When a drone's arm is folded down, something under its shoulder must stop it. Take the fold pin as datum. The plastic floor's underside lies 7.5 mm below it, and the floor is 3 mm thick, with a slot for the arm that ends 6 mm inboard. Above the floor sits a metal hinge root, with M3 threads 9.5 mm inboard at ±17 mm and 21.5 mm inboard at ±15 mm; it can be bored to suit. The folded arm presents a flat heel, 5.5 mm inboard of the pin at the pin's height and leaning 0.7° outboard on its way down, reaching 13 mm below the pin and 15 mm wide, with a 3 mm groove down its middle. A 50 N push at the motor, 365 mm away, must not rely on the plastic. 12,000 a year, outdoors.

The short heel sets the load. Contact about 12 mm from the pin turns 50 N into 50 × 365 / 12 = 1.5 kN, pushing inboard.

I die-cast the plate in A380, 3.5 mm thick and 44 mm wide, with a nose that meets the heel on a land 2 mm high. Less the heel's groove, some 10.6 mm of width bears, so the pressure is about 70 MPa, under half the alloy's yield. Behind the land the nose runs out in a ramp.

Screws in clearance holes would let the plate slip before they took the load, so two cast pegs take the thrust. They are 7 mm thick, pass through the floor with play and stand 2 mm in the hinge root. Draft thickens them to 7.16 mm at the foot, so the floor must be bored 7.4 mm and the root 7.1 mm; at 7.2 mm the plastic would be pushed before the metal. Shear in each is 760 N / 38 mm², or 20 MPa. Bending is worse: with the thrust 4 mm up the peg, its foot sees 760 × 4 / 36 mm³, or 84 MPa, just over half the yield. The screws only clamp the plate and resist its tipping.

Two die halves form it with 1.5° of draft, but for the land, which has the heel's own 0.7°. The nose's front overhangs the plate's top edge by 0.65 mm, so the parting steps down to the nose's tip there. Nothing needs machining.

CAD program (build123d, mm):

```python
"""Stop plate. x points outboard along the unfolded arm and z up; the fold pin lies at x = PIVOT_X, z = PIVOT_Z."""

import math
from build123d import *

PIVOT_X, PIVOT_Z = -10.5, -14.5
BODY_WALL = 3
SHOULDER_UNDER = -22  # the underside, below the arm's axis
TONGUE_SLOT_END = -16.5
SPLIT_X = 14.5  # where the hinge root and the unfolded arm meet
BUTT_RELIEF = 0.5
ROOT_SCREWS = [(x, side * y) for x, y in ((-32, 15), (-20, 17)) for side in (-1, 1)]
STOP_PLATE, STOP_DRAFT = (20.5, 44, 3.5), 1.5  # under the floor, flush with the slot's end
STOP_LAND, STOP_NOSE_W, STOP_NOSE_L = 2, 14, 3  # the land's height, at the heel's end; behind its flat the nose runs out in a ramp
STOP_PEGS, PEG_D, PEG_L = [(-25.5, side * 13.2) for side in (-1, 1)], 7, 2  # PEG_L of them stands in the root
EYE_R = 5.5
TONGUE_HEEL, TONGUE_RISE = 2.5, 0.3  # the heel's end, along the unfolded arm; the heel's lean, as its rise from the pin to where arm and root meet
DOWN = (Align.CENTER, Align.CENTER, Align.MAX)


def tan(degrees):
    return math.tan(math.radians(degrees))


def anticlockwise(corners):
    area = sum(a[0] * b[1] - b[0] * a[1] for a, b in zip(corners, [*corners[1:], corners[0]]))
    return list(corners) if area > 0 else list(corners)[::-1]


def rounding(before, corner, after, radius):
    """Start, middle and end of the arc that rounds a corner."""
    back, on = (before - corner).normalized(), (after - corner).normalized()
    half = math.radians(back.get_angle(on)) / 2
    reach = radius / math.tan(half)
    return corner + back * reach, corner + (back + on).normalized() * (radius / math.sin(half) - radius), corner + on * reach


def contour(corners, plane=Plane.XY):
    """A face within corners (x, y) or (x, y, radius)."""
    corners = anticlockwise(corners)
    points = [plane.from_local_coords((c[0], c[1], 0)) for c in corners]
    turns = [rounding(points[i - 1], p, points[(i + 1) % len(points)], c[2]) if len(c) > 2 and c[2] else (p,) for i, (p, c) in enumerate(zip(points, corners))]
    edges = []
    for turn, following in zip(turns, [*turns[1:], turns[0]]):
        if len(turn) > 1:
            edges.append(Edge.make_three_point_arc(*turn))
        edges.append(Edge.make_line(turn[-1], following[0]))
    return Face(Wire(edges))


def mirrored_x(half):
    return [*half, *[(-c[0], *c[1:]) for c in half[::-1] if c[0]]]


def oblong(width, height, radius=0, x=0, y=0):
    return [(x + i * width / 2, y + j * height / 2, radius) for i, j in ((1, -1), (1, 1), (-1, 1), (-1, -1))]


def across(x):
    """The plane square to X at x; its own axes are Y and Z."""
    return Plane.YZ.offset(x)


def stop_land():
    """The two edges (x, z) of the land on which the folded arm's heel lies."""
    reach, slope = TONGUE_HEEL - PIVOT_X, TONGUE_RISE / (SPLIT_X + BUTT_RELIEF - PIVOT_X)
    return [(PIVOT_X - EYE_R + along * slope, PIVOT_Z - along) for along in (reach - STOP_LAND, reach)]


def stop_nose_section(x):
    """Across the stop plate's nose, which narrows downward."""
    tip = stop_land()[1][1]
    return contour(mirrored_x([(STOP_NOSE_W / 2 - (SHOULDER_UNDER - tip) * tan(STOP_DRAFT), tip), (STOP_NOSE_W / 2, SHOULDER_UNDER)]), across(x))


(length, width, thick), top, front = STOP_PLATE, SHOULDER_UNDER, TONGUE_SLOT_END
under, back, (upper, lower) = top - thick, front - length, stop_land()
with BuildPart() as nose:
    side = [(back + 1, under + 0.5), (front - 1, under + 0.5), (front - 1, top), (front, top), (front + 0.1, upper[1] + 1), upper, lower, (front - STOP_NOSE_L, lower[1], 2)]
    extrude(contour(side, Plane.XZ), STOP_NOSE_W, both=True)
    extrude(stop_nose_section(back), -back, dir=(1, 0, 0), mode=Mode.INTERSECT)
with BuildPart() as peg:
    slant, high = tan(STOP_DRAFT), BODY_WALL + PEG_L
    revolve(contour([(0, 0), (PEG_D / 2 + BODY_WALL * slant, 0), (PEG_D / 2 - (PEG_L - 0.4) * slant, high - 0.4), (PEG_D / 2 - 0.45, high), (0, high)], Plane.XZ), Axis.Z)
with BuildPart() as plate:
    extrude(contour(oblong(length, width, 3, front - length / 2), Plane.XY.offset(top)), -thick, taper=STOP_DRAFT)
    add(nose.part)
    with Locations(*[(x, y, top) for x, y in STOP_PEGS]):
        add(peg.part)
    with Locations(*[(x, y, top) for x, y in ROOT_SCREWS]):
        Cone(1.75, 1.6, thick, align=DOWN, mode=Mode.SUBTRACT)

result = plate.part
```
